The cover over a motor's cooling fan lets air in from behind, turns it forward along the motor and keeps fingers out.

- Datum: rear face of the motor frame, on the axis; distances run backward.
- Fan: 116 mm across, blades from 24 to 50, turning at 1,380 rpm.
- Fixing: three posts on the rear shield end at 69.9 mm radius, with radial M4 threads at 5, placed 90°, 210° and 330° from the top.
- Frame fins: tips at 66 mm radius, ending at the datum. The air has to leave between them.
- Terminal box: its floor is 72.2 mm above the axis and reaches back to the datum.
- Base plate: 88 mm below the axis.
- Guarding to ISO 13857: square openings up to 6 mm need 5 mm to moving parts.
- Knocks and hose water.
- 5,000 a year.

Posts and terminal box leave little choice of diameter: 140 mm inside to slip over the posts, 142 outside to pass under the box. That fits a 1 mm steel wall, which also takes knocks.

The cup is 60 mm deep and starts 1 mm ahead of the frame's rear face, so the air is led straight onto the fins. Its end wall is 8 mm behind the blades. The grille has 89 squares of 6 mm at 8.5 mm pitch, about 31 cm² of opening, and 8 mm is more than the 5 that the standard asks.

DC01 sheet is blanked, deep-drawn and pierced. The blank is about 1.6 times the cup's diameter, within reach of a single draw, and an 18 mm outer radius at the end helps the metal to flow. Three 4.5 mm holes near the rim take radial screws, which a spanner reaches from the side. The cowl is tumbled to remove burrs at rim and grille, then painted against the water.

The part in FreeCAD (millimetres):

```python
"""Cowl. z runs backward along the axis from the front rim, 1 mm ahead of the frame's rear face; x points up.

COWL_X and COWL_SCREW_X count from the gear motor's front foot holes, where the frame's rear face is at 302.
"""

import math
import FreeCAD as App
import Part
from FreeCAD import Vector

CLEAR = {4: 4.5, 5: 5.5, 6: 6.6, 8: 9}  # ISO 273 holes
COWL_X, COWL_L, COWL_D, COWL_T, COWL_R = 301, 60, 142, 1, 18
COWL_SCREW_X, COWL_ANGLES = 307, (90, 210, 330)
GRILLE_R, GRILLE_PITCH, GRILLE_HOLE = 45, 8.5, 6  # ISO 13857: squares of 6 need 5 to the blades
GRILLE = [(i * GRILLE_PITCH, j * GRILLE_PITCH) for i in range(-5, 6) for j in range(-5, 6) if math.hypot(i, j) * GRILLE_PITCH < GRILLE_R]


def cup(inset):
    r, end = COWL_D / 2 - inset, COWL_L - inset
    solid = Part.makeCylinder(r, end)
    rim = [e for e in solid.Edges if e.CenterOfMass.z > end - 0.01]
    return solid.makeFillet(COWL_R - inset, rim)


cowl = cup(0).cut(cup(COWL_T))

# Square holes, cut right through the end wall
corner = Vector(-GRILLE_HOLE / 2, -GRILLE_HOLE / 2, COWL_L - 2 * COWL_T)
hole = Part.makeBox(GRILLE_HOLE, GRILLE_HOLE, 3 * COWL_T, corner)
hole = hole.makeFillet(1, [e for e in hole.Edges if e.BoundBox.ZLength > COWL_T])
cowl = cowl.cut([hole.translated(Vector(x, y, 0)) for x, y in GRILLE])

# Radial screw holes
screw = Part.makeCylinder(CLEAR[4] / 2, 4, Vector(COWL_D / 2 - 3, 0, COWL_SCREW_X - COWL_X), Vector(1, 0, 0))
cowl = cowl.cut([screw.rotated(Vector(0, 0, 0), Vector(0, 0, 1), a) for a in COWL_ANGLES])

result = cowl
Part.show(result)
```
